- A fixed cover round a drone motor's spinning bell. It keeps fingers and grass off, and joins the motor visually to the electronics housing next to it.
- Heights are above the arm's axis, other positions from the rotor's axis.
- Bell: 98 mm across, from 31.5 to 68.5 mm high, up to 4,200 rpm. The hub above it must stay free.
- The motor's fixed base has three lugs that reach a radius of 50.3 mm, 26.5 to 30.5 mm high, for centring. Below them is a round table of 48 mm radius.
- Cooling air must get in from below.
- Housing: 48 mm wide, ending 54 mm inboard. From 33 mm high its end slopes back, to 74 mm inboard at its top, 47 mm high. Two bosses on each side take 2.9 mm tapping screws, 66 mm inboard, 26.5 and 34.5 mm high; their faces are 29.8 mm from the middle.
- 600 a year, outdoors.

Close running round a 98 mm bell asks for a stiff, round part, and 600 a year pay for a simple mould. I choose PA6-GF30 with a 1.5 mm wall.

The drum is 52.2 mm in radius at its lower rim and tapers by 1° for release. Its top is open and leaves about 0.7 mm round the bell, the tightest place. Near the rim it slips over the three lugs with about 0.3 mm of play, so the motor itself centres it. Between the lugs, a ring-shaped gap of 2.7 mm beside the table lets air in.

Toward the housing, the drum runs out into two flat cheeks without a roof. They overlap the housing by 18 mm and are screwed to its bosses.

Where the drum runs out into the cheeks, the gap beside the table alone would widen to over 10 mm on each side, and the bell turns only 9 mm above the rim, so a slim finger could reach it. Seven upright ribs on each side fill these corners. They point at the rotor's axis and run from the rim up to the drum's sloping back. They are at most 4 mm apart: for a slot of 5 mm, ISO 13857 asks for 10 mm to the moving part, for one of up to 4 mm only for 2 mm. Their tips stand at a radius of 51 mm at the rim, 3 mm from the table, and keep at least 1.6 mm from the bell. They take less than a quarter of the opening there, so air still gets in. Between the two rows, the arm and two tongues of the housing, which reach under the table, close the underside. The ribs thin toward the rim, where they are 1 mm thick, so that they slip off the mould's core.

Everything releases up and down, so the mould has no slides. The four 3.4 mm screw holes lie across that direction and are drilled afterwards in a jig.

CAD program (CadQuery, mm):

```python
"""Motor shroud."""

from math import acos, atan2, cos, hypot, radians, sin, tan
import cadquery as cq

CLEAR = {3: 3.4, 4: 4.5, 5: 5.5, 6: 6.6}
SHUT_OFF = 5
SHROUD_R, SHROUD_Z, SHROUD_WALL, SHROUD_DRAFT, NECK_HALF, NECK_X, NECK_TOP = 52.2, (22.5, 67), 1.5, 1, 31.5, (-72, -57), 38.5
SEAM_X = -66
SEAM_Z = (26.5, 34.5)
# Ribs that keep fingers from the bell: their bearings to each side of the housing, then the radii of tip and outer end and the thickness, at rim and top
RIB_ANGLES, RIB_ROWS = [25 + 4.5 * k for k in range(7)], [(51, 64, 1), (50.6, 64.2, 1.5)]


def turned(points):
    """A solid of revolution about z, from its (radius, z) outline."""
    return cq.Workplane("XZ").polyline(points).close().revolve(360, (0, 0, 0), (0, 1, 0))


def shroud_body(inset=0):
    """The shroud as a solid, about the rotor's axis; with inset, its inside, which is open toward the housing."""
    (low, top), (end, knee), draft = SHROUD_Z, NECK_X, tan(radians(SHROUD_DRAFT))

    def plan(z):
        less = inset + (z - low) * draft
        r, half = SHROUD_R - less, NECK_HALF - less
        slant = atan2(NECK_HALF, knee) - acos(SHROUD_R / hypot(knee, NECK_HALF))
        touch = (r * cos(slant), r * sin(slant))
        corner = ((r - half * sin(slant)) / cos(slant), half)
        return (
            cq.Workplane("XY", origin=(0, 0, z))
            .moveTo(touch[0], -touch[1])
            .threePointArc((r, 0), touch)
            .lineTo(*corner)
            .lineTo(end - 5, half)
            .lineTo(end - 5, -half)
            .lineTo(corner[0], -corner[1])
            .close()
            .val()
        )

    back = -SHROUD_R + (top - low) * draft + inset
    side = [
        (SHROUD_R, low),
        (SHROUD_R, top - inset),
        (back, top - inset),
        (knee + 1 + inset, NECK_TOP),
        (end + (NECK_TOP - low) * tan(radians(SHUT_OFF)) - 2 * inset, NECK_TOP),
        (end - 2 * inset, low),
    ]
    solid = (
        cq.Workplane(obj=cq.Solid.makeLoft([plan(low), plan(top)]))
        .intersect(cq.Workplane("XZ").polyline(side).close().extrude(SHROUD_R + 1, both=True))
        .cut(turned([
            (SHROUD_R - inset, top),
            (hypot(knee, NECK_HALF) - 2 - inset, NECK_TOP),
            (2 * SHROUD_R, NECK_TOP),
            (2 * SHROUD_R, top),
        ]))
    )
    if inset:
        solid = solid.union(
            cq.Workplane("XY", origin=(0, 0, top - 2 * inset))
            .circle(SHROUD_R - inset - (top - low) * draft - 0.2)
            .extrude(2 * inset)
        )
    return solid


def shroud_core():
    """The shroud's inside, with a slot for each rib. The ribs grow toward the top, so that they release."""
    core = shroud_body(SHROUD_WALL)
    rib = cq.Workplane(obj=cq.Solid.makeLoft([
        cq.Workplane("XY", origin=((tip + end) / 2, 0, z)).rect(end - tip, thick).val()
        for z, (tip, end, thick) in zip(SHROUD_Z, RIB_ROWS)
    ]))
    for angle in RIB_ANGLES:
        for side in (-1, 1):
            core = core.cut(rib.rotate((0, 0, 0), (0, 0, 1), 180 + side * angle))
    return core


# The neck's four screw holes, two through each side
seam_holes = (
    cq.Workplane("XZ")
    .pushPoints([(SEAM_X, z) for z in SEAM_Z])
    .circle(CLEAR[3] / 2)
    .extrude(NECK_HALF + 1, both=True)
)

result = shroud_body().cut(shroud_core()).cut(seam_holes)
```
